Two identical sections, stacked, make up the middle of a pump's grease tank. That is 4,000 pieces a year. The tank must hold at least 10 litres; the pieces above and below hold 5.4. The owner has to see the level.

Measured from the tank's axis and its lowest seam:

- The adapter below ends in a male thread, 221 x 3, 14 mm high.
- The reservoir above screws onto the same thread.
- Each joint has a 213 x 2 O-ring on the end of the male thread.
- A wiper's edge turns at radius 99.55 mm, from 14 to 95 mm up. The wiper is a flexible acetal blade, 2 mm thick, on a steel arm, and may rub on the wall.
- A steel band holds the tank at 156 to 181 mm up, on a diameter of 207 mm.
- Both sections together may be 280 mm high.

On rough ground the grease pushes sideways with 110 N per g, centred 170 mm up. The tank stands outdoors, at -20 to 60 °C, and is pressure-washed.

Since both pieces are the same, each carries the female thread below and the male one above, and a single mould serves. It has two slides outside and a core that unscrews.

Smoked polycarbonate shows the level and is tough in the cold. Each section is 108 mm high and holds π x 1² x 1.08 = 3.4 litres, so the tank reaches about 12. The band then falls on the upper section's plain wall.

The bore tapers from 100.3 to 99.6 mm in radius. That lets the core out and keeps the wall close to the wiper. At the narrow end the gap is only 0.05 mm. At -20 °C the bore's radius shrinks by about 0.2 mm more than the wiper's arm, so the blade then rubs there and bends a little. The wall is 3.2 to 3.9 mm thick. Even without the band, 110 N x 170 mm bends it to only about 0.2 MPa per g, so moulding decides the thickness.

The O-ring is stretched over the inner wall of a groove in the skirt, so it stays there during assembly. The groove is 1.5 mm deep and squeezes the ring by 25%. A small outside rib helps to line up the sections.

The model, in FreeCAD:

```python
"""Tank extension."""

import math

import FreeCAD as App
import Part
from FreeCAD import Vector

TANK_THREAD = (221, 3)
RING_R, TANK_R, TANK_WALL, SPIGOT = 114, 103.5, 3.5, 14
EXTENSION_H = 108


def outline(points, y=0):
    """A closed face of (x, z) points at y; a third number rounds that corner."""
    corners = [Vector(p[0], y, p[1]) for p in points]
    arcs, ends = [], []
    for i, (point, corner) in enumerate(zip(points, corners)):
        if len(point) < 3:
            arcs.append(None)
            ends.append((corner, corner))
            continue
        radius = point[2]
        back = (corners[i - 1] - corner).normalize()
        ahead = (corners[(i + 1) % len(corners)] - corner).normalize()
        half = back.getAngle(ahead) / 2
        length = radius / math.tan(half)
        start, end = corner + back * length, corner + ahead * length
        middle = corner + (back + ahead).normalize() * (radius / math.sin(half) - radius)
        arcs.append(Part.Arc(start, middle, end).toShape())
        ends.append((start, end))

    edges = []
    for i, arc in enumerate(arcs):
        if arc:
            edges.append(arc)
        edges.append(Part.LineSegment(ends[i][1], ends[(i + 1) % len(ends)][0]).toShape())
    return Part.Face(Part.Wire(edges))


def revolved(points):
    return outline(points).revolve(Vector(0, 0, 0), Vector(0, 0, 1), 360)


THREAD_R, BORE_R = TANK_THREAD[0] / 2, TANK_R - TANK_WALL
RING_EDGE, FUNNEL_DROP, SPIGOT_WALL = 0.8, 16.5, 4.1


def seal_groove(r, z):
    """For a 2 mm O-ring on the rim of a spigot, whose thread has the radius r. The ring is stretched over the groove's inner wall, and stays there."""
    return [(r - 3.7, z), (r - 3.7, z + 1.5), (r - 1.1, z + 1.5), (r - 1.1, z), (r, z)]


def skirt():
    """The lower end of a tank section, from its bore round the O-ring's groove to its outside."""
    return [(BORE_R + 0.3, SPIGOT + 1.5), (BORE_R + 2, SPIGOT), *seal_groove(THREAD_R, SPIGOT), (THREAD_R, 0),
            (RING_R - RING_EDGE, 0), (RING_R, RING_EDGE), (RING_R - 0.4, SPIGOT + 4.2, 2.5), (TANK_R, SPIGOT + 5.5, 1)]


def spigot(z):
    """The upper end of a tank section, from under its ring to the inside of its funnel."""
    return [(RING_R - 4, z - 15, 2.5), (RING_R - 3.7, z - 5), (RING_R - 0.05, z - 3.8), (RING_R, z - RING_EDGE), (RING_R - RING_EDGE, z), (THREAD_R, z), (THREAD_R, z + SPIGOT),
            (THREAD_R - SPIGOT_WALL, z + SPIGOT), (THREAD_R - SPIGOT_WALL - 0.3, z - 12.3, 2)]


def tick():
    """The small rib by which the sections are lined up."""
    face = outline([(TANK_R - 1, SPIGOT + 4), (TANK_R + 2.5, SPIGOT + 4), (TANK_R + 1, SPIGOT + 20), (TANK_R - 1, SPIGOT + 20)], 1)
    return face.extrude(Vector(0, -2, 0))


extension = revolved([*skirt(), (TANK_R, EXTENSION_H - 19, 2), *spigot(EXTENSION_H), (BORE_R - 0.4, EXTENSION_H - FUNNEL_DROP, 2)])
extension = extension.fuse(tick()).removeSplitter()

result = extension
Part.show(result)
```
